Please design the pressure housing of a DN100 butterfly valve for water and light oil, 3,000 a year. Datum: pipe axis and mid-plane, stem upright.

PN16 weld-neck flanges close on it at ±26 mm, with eight M16 screw positions on a 180 mm circle, straddling the stem. Either pipe must come off while the other stays bolted.

A rubber seat lines it: 108 mm outside, 120 mm lips beginning at ±21 mm, a rib 8 mm wide and 111 mm across, and a lug of 25 mm radius on that rib, reaching 58 mm out, square to the stem.

Three bushes, 15 mm long and 20, 18 and 16 mm outside, rest at +144.5, +57 and -71 mm. The stem ends at -73 mm. An ISO 5211 F05 drive sits at +168.5 mm. A 32.7 mm retaining plate lies at +160.5 mm under two M3 screws, 26 mm apart.

Line 16 bar, shell test 24 bar, 5.8 kN on each bearing beside the disc. Rooms are hosed down.

Each pipe must come off alone, so each flange needs its own screws. Eight lugs carry M16 threads through their 47 mm thickness, and screws enter from both sides.

A ring with lugs, neck and top flange suits sand casting, here in ductile iron. It is cast lying flat, with 1.5° of draft from the mid-plane. Both faces, the lugs and the stem bore are machined, and a coating protects it from hosing.

The ring is thinnest at the face, where 8.8 mm remains outside the seat's recess. At 24 bar that gives 2.4 × 60 / 8.8 = 16 MPa, which is low for this iron.

The stem bore narrows in steps from the top, so each bush is pressed in from above onto its own shoulder. It ends blind at -74 mm with about 24 mm of iron below, so the foot needs no plug or seal.

Flat seats are milled under the 13.5 mm top flange for the drive's screws.

CAD program (build123d, mm):

```python
"""Body, lying flat: pipe along z, stem up along +y, origin on the pipe axis in the mid-plane."""

from math import cos, hypot, radians, sin, tan
from build123d import *

CUT = Mode.SUBTRACT
DRAFT = 1.5
SINK = 0.5
PCD, LUGS, LUG_THREAD = 180, 8, 16  # EN 1092-1 PN16 DN100; the seat seals on weld-neck flanges, type 11
FACE = 26  # EN 558 series 20: 52 between faces
LUG_R, LUG_FACE, RING_R, FACE_R, WEB_FACE = 18, 23.5, 72, 69, 21
NECK_D, PAD_W, PAD_FACE = 38, 23, 20
FLANGE_D, FLANGE_TOP, FLANGE_T, FLANGE_ROUND = 75, 168.5, 13.5, 2
F05 = 50
RECESS_D = 35
RECESS = 3
SPOT_D, SPOT_AT, SPOT_H = 50, 44.8, 5  # seats of the drive's screws; SPOT_D also cuts the pocket for the seat's lug
RIB_R, RIB_FACE = 54, 21
KEY_R, KEY_W, KEY_LUG = 55.5, 8, (33, 0)  # a key rib holds the seat, and a lug on it lines up the stem holes
BUSH_SEATS = [(20, 144.5), (18, 57), (16, -71)]
BUSH_LEADS = [(18.5, 73), (16.5, -56), (14.5, -74)]
RETAINER_D = 33
RETAINER_SCREWS = [(13, 0), (-13, 0)]
SEAT_R = 60
RETAINER_Z = FLANGE_TOP - RECESS - 5  # its screws' heads stay under the recess


def polar(r, angle):
    return r * cos(radians(angle)), r * sin(radians(angle))


def circle_of(d, n=4):
    """Holes on a circle, straddling the centre lines."""
    return [polar(d / 2, 360 * (k + 0.5) / n) for k in range(n)]


def outline(points, mode=Mode.ADD):
    """A polygon in the open sketch; a third number rounds that corner."""
    with BuildSketch() as shape:
        Polygon(*[p[:2] for p in points], align=None)
        for x, y, r in (p for p in points if len(p) == 3):
            fillet(shape.vertices().sort_by_distance((x, y, 0))[0], r)
    add(shape.sketch, mode=mode)


def turned(points, plane=Plane.XZ, mode=Mode.ADD, arc=360):
    """Revolves (radius, height) points about the plane's y axis."""
    with BuildSketch(plane) as section:
        outline(points)
    revolve(section.sketch, Axis(plane.origin, plane.y_dir), arc, mode=mode)


def turned_at(points, at, plane, mode):
    """The same turned feature at several places on a plane."""
    with BuildPart() as feature:
        turned(points)
    add([plane.location * Pos(*p) * feature.part for p in at], mode=mode)


def drafted(sketch, start, end, taper=0, plane=Plane.XY, mode=Mode.ADD):
    """Extrudes a sketch along the plane's normal; it narrows from start to end."""
    with BuildPart() as prism:
        extrude(sketch, abs(end - start))
        if taper:
            draft([f for f in prism.faces() if abs(f.normal_at().Z) < 0.5], Plane.XY, taper)
    solid = prism.part if end > start else prism.part.mirror(Plane.XY)
    add(plane.offset(start).location * solid, mode=mode)


def rod(d, start, end, at=((0, 0),), plane=Plane.XY, taper=0, mode=Mode.ADD):
    """Round bosses or holes along the plane's normal; they narrow from start to end."""
    tip = d / 2 - abs(end - start) * tan(radians(taper))
    turned_at([(0, start), (d / 2, start), (tip, end), (0, end)], at, plane, mode)


def drilled(d, depth, at, plane, tap=None):
    """Blind holes into the plane, with the drill's point; tap is the thread's diameter and depth."""
    mouth = [(tap[0] / 2, 0), (tap[0] / 2, -tap[1]), (d / 2, -tap[1])] if tap else [(d / 2, 0)]
    turned_at([(0, 0), *mouth, (d / 2, -depth), (0, -depth - 0.3 * d)], at, plane, CUT)


def countersunk(d, at, plane):
    """Chamfers the mouths of holes that go into the plane."""
    rod(d + 2 * SINK, 0, -2 * SINK, at, plane, 45, CUT)


def block(xs, ys, zs, r=0, taper=0, mode=Mode.ADD):
    """A box between limits, its upright edges rounded; it narrows from zs[0] to zs[1]."""
    with BuildSketch() as plan:
        outline([(xs[i], ys[k], r)[:3 if r else 2] for i, k in ((0, 0), (1, 0), (1, 1), (0, 1))])
    drafted(plan.sketch, *zs, taper, mode=mode)


UP_Y = Plane((0, 0, 0), (1, 0, 0), (0, 1, 0))  # looks along +y


def body_casting():
    with BuildPart() as casting:
        with BuildSketch() as star:
            Circle(RING_R)
            with BuildSketch(mode=Mode.PRIVATE) as lug:
                Circle(LUG_R)
                x, y = polar(LUG_R, 85)
                outline([(x, y), (x - 30, y + 30 * x / y), (x - 30, -y - 30 * x / y), (x, -y)])
            with PolarLocations(PCD / 2, LUGS, 180 / LUGS):
                add(lug.sketch)
            fillet([v for v in star.vertices() if abs(hypot(v.X, v.Y) - RING_R) < 0.01 and abs(v.Y) > 1], 4)
        extrude(amount=LUG_FACE, taper=DRAFT)
        fillet(casting.edges().group_by(Axis.Z)[-1], 2)
        turned([(0, LUG_FACE - 1), (FACE_R + 2, LUG_FACE - 1), (FACE_R, LUG_FACE + 0.5, 2), (FACE_R - 0.2, FACE), (0, FACE)])
        with BuildSketch():  # the web that holds the lower bearing
            outline([(-34, -60), (-34, -100), (0, -98.5, 200), (34, -100), (34, -60)])
        extrude(amount=WEB_FACE, taper=DRAFT)
        block((-24, 24), (SEAT_R, 89), (0, PAD_FACE - 1), taper=DRAFT)
        mirror(about=Plane.XY)
        with BuildSketch(UP_Y.offset(SEAT_R)):
            Circle(NECK_D / 2)
            RectangleRounded(PAD_W, 2 * PAD_FACE, 2)
        extrude(amount=FLANGE_TOP - FLANGE_T - SEAT_R)
        under = FLANGE_TOP - FLANGE_T
        turned([(0, under - 3.5), (FLANGE_D / 2, under - 1, 2), (FLANGE_D / 2, FLANGE_TOP), (0, FLANGE_TOP)], Plane.XY)
    return casting.part


def seat_pocket():
    """Half of the section that body and seat share, from the middle outward."""
    return [(KEY_R, KEY_W / 2), (RIB_R, KEY_W / 2), (RIB_R, RIB_FACE), (SEAT_R, RIB_FACE)]


def both_sides(points):
    return points + [(p[0], -p[1], *p[2:]) for p in reversed(points)]


with BuildPart() as body:
    add(body_casting())
    fillet(body.edges().group_by(Axis.Y)[-1], FLANGE_ROUND)
    turned(both_sides([*seat_pocket(), (SEAT_R, FACE), (0, FACE)]), mode=CUT)
    rod(SPOT_D, -KEY_W / 2, KEY_W / 2, [KEY_LUG], mode=CUT)
    rod(LUG_THREAD, -FACE, FACE, circle_of(PCD, LUGS), mode=CUT)
    for side in (Plane.XY, Plane.YX):
        countersunk(LUG_THREAD, circle_of(PCD, LUGS), side.offset(LUG_FACE))
    for d, floor in BUSH_SEATS + BUSH_LEADS:
        rod(d, floor, FLANGE_TOP, plane=UP_Y, mode=CUT)
    rod(RECESS_D, FLANGE_TOP - RECESS, FLANGE_TOP, plane=UP_Y, mode=CUT)
    rod(RETAINER_D, RETAINER_Z, FLANGE_TOP, plane=UP_Y, mode=CUT)
    drilled(2.5, 9, RETAINER_SCREWS, UP_Y.offset(RETAINER_Z), (3, 7.5))
    under = FLANGE_TOP - FLANGE_T
    rod(6.6, under, FLANGE_TOP, circle_of(F05), UP_Y, mode=CUT)
    rod(SPOT_D, under - SPOT_H, under, circle_of(2 * SPOT_AT), UP_Y, mode=CUT)

result = body.part
```
